- Fixed on top of a plastic wash head, this part lets the head slide forwards off the machine's arm once a hand knob is loosened.
- Datum: the knob's axis, at the arm's underside. The head's top lies 6 mm below.
- Arm: 12 mm thick, with an 8.1 mm slot that is open to the front. The slot's round end is centred 1 mm behind the axis. The slot must also keep the head from turning.
- The knob's M5 stud reaches 12 mm down from the arm's top and pulls this part up against three M4 levelling screws: 18 mm left and right, 10 mm in front; and 26 mm behind.
- Galleries of 4.5 mm bore run from front to rear in the head, 7 mm below its top, at 4.5, 13.5, 22.5 and 31.5 mm either side.
- Load: 100 N down on the head, 54 mm in front.
- Buffer, 50 C ultrasonic bath.
- 500 a year.

The part is a 6 mm disc with an 8 mm boss, milled from aluminium in one piece. The disc fills the space between head and arm, and the boss runs in the arm's slot. A reamed hole 17 mm in front of the boss takes an 8 mm pin that runs in the same slot, and the two together keep the head straight.

The boss is 10 mm high in a 12 mm arm, so the knob presses on the arm and not on the boss. Its M5 thread goes right through.

Four M2.5 screws hold the head. They sit 27 mm to either side, midway between galleries, which leaves 1 mm of plastic beside each thread. Their heads are sunk 2.8 mm, so they slide under the arm. These screws and the rear levelling screw set the disc's 62 mm diameter.

A 100 N lean tips the head about the rear levelling screw and pulls the stud with 100 x 80 / 26 = 308 N. Across its middle the disc then sees about 16 MPa.

CAD program (FreeCAD, mm):

```python
"""Head holder. The origin lies in the middle of the head's underside, 14 mm in front of the brief's datum and 32 mm below it; y points to the rear."""

import FreeCAD as App
import Part
from FreeCAD import Vector

DOWN = Vector(0, 0, -1)
BOTH = (-1, 1)
DOWEL_PRESS = 0.03

PITCH = 9
HEAD_H = 26
HOLDER_Y, HOLDER_R, HOLDER_T, TONGUE_D, PIN_Y = 14, 31, 6, 8, -3
HOLDER_SCREWS = [(i * 3 * PITCH, HOLDER_Y + j * 6) for i in BOTH for j in BOTH]
ARM_Z = HEAD_H + HOLDER_T

HOLDER_HOLES = []
for x, y in HOLDER_SCREWS:
    mouth = Vector(x, y, ARM_Z)
    HOLDER_HOLES.append(Part.makeCylinder(2.9 / 2, HOLDER_T, mouth, DOWN))
    HOLDER_HOLES.append(Part.makeCylinder(4.8 / 2, 2.8, mouth, DOWN))
HOLDER_HOLES.append(Part.makeCylinder((TONGUE_D - DOWEL_PRESS) / 2, HOLDER_T + 1, Vector(0, PIN_Y, ARM_Z), DOWN))
HOLDER_HOLES.append(Part.makeCylinder(5 / 2, HOLDER_T + 12, Vector(0, HOLDER_Y, ARM_Z + 10), DOWN))

holder = Part.makeCylinder(HOLDER_R, HOLDER_T, Vector(0, HOLDER_Y, HEAD_H))
holder = holder.fuse(Part.makeCylinder(TONGUE_D / 2, 10, Vector(0, HOLDER_Y, ARM_Z)))
holder = holder.cut(HOLDER_HOLES).removeSplitter()

result = holder
Part.show(result)
```
